- Job: first gear on a small brushed motor, driving a crown gear at right angles, 3:1. It belongs to a robot car's drive unit.
- Motor shaft: 2 mm, its end knurled to 2.15 mm. Distances below are from the shaft's tip.
- Crown gear: acetal, 24 teeth, module 0.5, 20 degrees. Its teeth lie 0.45 to 1.65 mm behind the tip. Their tips are 1.7 mm from the shaft's axis and their roots 2.8 mm.
- Another gear turns 2.45 mm ahead of the tip; a third passes 3.3 mm to the side of the axis.
- The motor goes in with the pinion already fitted, through a 6.1 mm hole.
- Duty: about 9,600 rpm free, 2 N mm at stall, greased.
- Needed: 8,000 a year, pressed on at the bench without a depth gauge.

A 3:1 step onto 24 teeth means 8 teeth here. I mould the pinion in nylon, which stretches over the knurl and runs quietly on acetal.

- **Tooth form.** A profile shift of 0.4 module raises the root diameter from 2.8 to 3.2 mm. Round the bore that leaves 0.62 mm of wall instead of 0.42. The tips are cut to 5.3 mm across, which clears the crown's roots by 0.15 mm and passes the 6.1 mm hole.
- **Bore.** It is 1.95 mm, 0.2 mm under the knurl, with a 0.3 mm chamfer to start the shaft.
- **Depth stop.** The bore is blind, 4 mm deep. The shaft's tip lands on a 0.8 mm cap, so every pinion sits at the same depth without a gauge. The cap leaves 1.65 mm to the gear ahead.
- **Load.** At stall the teeth carry about 1 N, so strength does not set the length.

The part in FreeCAD (millimetres):

```python
"""Motor pinion. z = 0 is the bore's mouth, toward the motor; the shaft's tip stops at z = 4, and +z is ahead of it."""

from math import acos, cos, pi, radians, sin, tan

import FreeCAD as App
import Part
from FreeCAD import Vector

LEAD_IN = 0.3  # chamfer at the mouth of a bore or seat
PRESS = 0.05
MODULE, PRESSURE_ANGLE, THINNING = 0.5, 20, 0.05
PINION_TEETH = 8
PINION_SHIFT = 0.4
PINION_ADDENDUM = 0.9
DEDENDUM = 1.2
PINION_L, PINION_CAP = 4, 0.8
MOTOR_SHAFT_D = 2


def polar(radius, angle):
    return Vector(radius * cos(angle), radius * sin(angle), 0)


def half_tooth_angle(teeth, shift, radius):
    """Half the angle that an involute tooth takes up at this radius."""
    alpha, pitch_r = radians(PRESSURE_ANGLE), MODULE * teeth / 2
    there = acos(min(1, pitch_r * cos(alpha) / radius))
    thickness = MODULE * (pi / 2 + 2 * shift * tan(alpha)) - THINNING
    return thickness / (2 * pitch_r) + tan(alpha) - alpha - tan(there) + there


def spur(teeth, shift, addendum=1.0, dedendum=DEDENDUM):
    """An involute gear's outline at z = 0, with a tooth on +x and radial flanks below the base circle."""
    pitch_r = MODULE * teeth / 2
    root, tip = pitch_r - MODULE * (dedendum - shift), pitch_r + MODULE * (addendum + shift)
    foot = pitch_r * cos(radians(PRESSURE_ANGLE))
    radii = (foot, (foot + tip) / 2, tip)
    angles = [half_tooth_angle(teeth, shift, r) for r in radii]
    pitch = 2 * pi / teeth
    edges = []
    for i in range(teeth):
        middle = i * pitch
        flank = [polar(r, middle + a) for r, a in zip(radii, angles)]
        other = [polar(r, middle - a) for r, a in zip(radii, angles)]
        start, end = polar(root, middle - angles[0]), polar(root, middle + angles[0])
        following = polar(root, middle + pitch - angles[0])
        edges += [
            Part.LineSegment(start, other[0]).toShape(),
            Part.Arc(*other).toShape(),
            Part.LineSegment(other[2], flank[2]).toShape(),
            Part.Arc(flank[2], flank[1], flank[0]).toShape(),
            Part.LineSegment(flank[0], end).toShape(),
            Part.Arc(end, polar(root, middle + pitch / 2), following).toShape(),
        ]
    return Part.Face(Part.Wire(edges))


bore_r = (MOTOR_SHAFT_D - PRESS) / 2
pinion = spur(PINION_TEETH, PINION_SHIFT, addendum=PINION_ADDENDUM).extrude(Vector(0, 0, PINION_L + PINION_CAP))
pinion = pinion.cut(Part.makeCylinder(bore_r, PINION_L))  # blind: the shaft's tip stops on the cap
mouth = [
    e for e in pinion.Edges
    if isinstance(e.Curve, Part.Circle) and abs(e.Curve.Radius - bore_r) < 0.001 and e.BoundBox.ZMax < 0.001
]
pinion = pinion.makeChamfer(LEAD_IN, mouth)

result = pinion
Part.show(result)
```
